Please design the front wall of the hollow posts that carry a truck's overhead guard. Two posts per truck make 240 a year.

The wall closes the gap between two side plates, 5 mm thick and 40 mm apart. From the foot, their front edge runs 200 mm straight up, leans back 7.5° until it is 978 mm high, then runs level to 582 mm behind the foot's front. Both corners have an outside radius of 45 mm.

On the left post, at mid-width, it carries:
- a screen bracket with 5.5 mm holes, 190 and 375 mm up the leaning part from the lower corner;
- a beacon with an 8 mm stem, 302 mm back on the level part, and 5.5 mm holes 58 mm before and behind it;
- a cable bush for a 25 mm hole, 202 mm back.

The screen weighs about 1 kg. Only the outside can be reached once the post is closed.

This is a long strip with two bends, so I cut it flat by laser with all its holes and bend it afterwards. It is S235, 5 mm thick like the side plates it is welded to, and 40 mm wide to drop between them. An inside radius of 40 mm plus the wall gives the 45 mm that the side plates have, so the edges line up for welding.

The post is closed, so no nut can be reached. The screen and beacon screws therefore go into M5 threads in the wall itself; 5 mm holds six turns, enough for parts this light. A 9 mm hole passes the beacon's stem and a 25 mm one takes the bush.

All holes lie on the strip's centreline, so one piece serves left and right. On the right post they stay unused, which costs less than keeping two versions.

The part in FreeCAD (millimetres):

```python
"""Post front: x runs aft from the lower end of the front edge, y up and z across the post, so RIGHT (+y) looks up here."""

import math
import FreeCAD as App
import Part
from FreeCAD import Vector

FRAME_TOP = 1340
DECK_T = 12
TOP_Z = FRAME_TOP + DECK_T
POST_X = 1208
POST_W = 50
POST_T = 5
POST_FOOT = 20
POST_Z, POST_KNEE, POST_LEAN = TOP_Z + POST_FOOT, 200, 7.5
ROOF_TOP = 2350
ROOF_END = 1790
BEACON_X = 1510
BEACON_EARS = (-58, 58)
ROOF_HOLE_X = 1410
CABLE_HOLE = 25
SCREEN_AT = 165
SCREEN_BOLTS = (25, 210)
RIGHT = (0, 1, 0)


def sin(a):
    return math.sin(math.radians(a))


def cos(a):
    return math.cos(math.radians(a))


def polygon(points):
    """Corners (x, y) or (x, y, radius)."""
    corners = [Vector(p[0], p[1], 0) for p in points]
    edges, ends = [], []
    for i, p in enumerate(points):
        corner = corners[i]
        radius = p[2] if len(p) > 2 else 0
        if not radius:
            ends.append((corner, corner))
            continue
        a = (corners[i - 1] - corner).normalize()
        b = (corners[(i + 1) % len(corners)] - corner).normalize()
        half = a.getAngle(b) / 2
        start = corner + a * (radius / math.tan(half))
        end = corner + b * (radius / math.tan(half))
        middle = corner + (a + b).normalize() * (radius / math.sin(half) - radius)
        edges.append(Part.Arc(start, middle, end).toShape())
        ends.append((start, end))
    for a, b in zip(ends, ends[1:] + ends[:1]):
        edges.append(Part.LineSegment(a[1], b[0]).toShape())
    return Part.Face(Part.Wire(Part.sortEdges(edges)[0]))


def folded(path, t):
    """The section of a bent sheet that lies to the left of path (to the right if t < 0); a corner's third number is its inside radius."""
    ways = [Vector(b[0] - a[0], b[1] - a[1], 0).normalize() for a, b in zip(path, path[1:])]
    near, far = [], []
    for p, a, b in zip(path, ways[:1] + ways, ways + ways[-1:]):
        q = Vector(p[0], p[1], 0) + Vector(-a.y - b.y, a.x + b.x, 0) * (t / (1 + a.dot(b)))
        radii = (p[2] + abs(t), p[2]) if len(p) > 2 else (0, 0)
        radii = radii if a.cross(b).z * t > 0 else radii[::-1]
        near.append((p[0], p[1], radii[0]))
        far.append((q.x, q.y, radii[1]))
    return polygon(near + far[::-1])


def drill(mouths, way, d, depth):
    """Holes whose mouths look the given way."""
    return [Part.makeCylinder(d / 2, depth, Vector(*p), Vector(*way) * -1) for p in mouths]


ROOF_RISE = ROOF_TOP - POST_Z
POST_FRONT = [(0, 0), (0, POST_KNEE, 40), ((ROOF_RISE - POST_KNEE) * sin(POST_LEAN) / cos(POST_LEAN), ROOF_RISE, 40), (ROOF_END - POST_X, ROOF_RISE)]


def up_the_post(s):
    """A point of the post's leaning front edge."""
    return s * sin(POST_LEAN), POST_KNEE + s * cos(POST_LEAN)


post = folded(POST_FRONT, -POST_T).extrude(Vector(0, 0, POST_W - 2 * POST_T))
middle = POST_W / 2 - POST_T
holes = drill([(*up_the_post(SCREEN_AT + s), middle) for s in SCREEN_BOLTS], (-cos(POST_LEAN), sin(POST_LEAN), 0), 5, POST_T)
holes += drill([(BEACON_X - POST_X, ROOF_RISE, middle)], RIGHT, 9, POST_T)
holes += drill([(BEACON_X - POST_X + x, ROOF_RISE, middle) for x in BEACON_EARS], RIGHT, 5, POST_T)
holes += drill([(ROOF_HOLE_X - POST_X, ROOF_RISE, middle)], RIGHT, CABLE_HOLE, POST_T)

result = post.cut(holes)
Part.show(result)
```
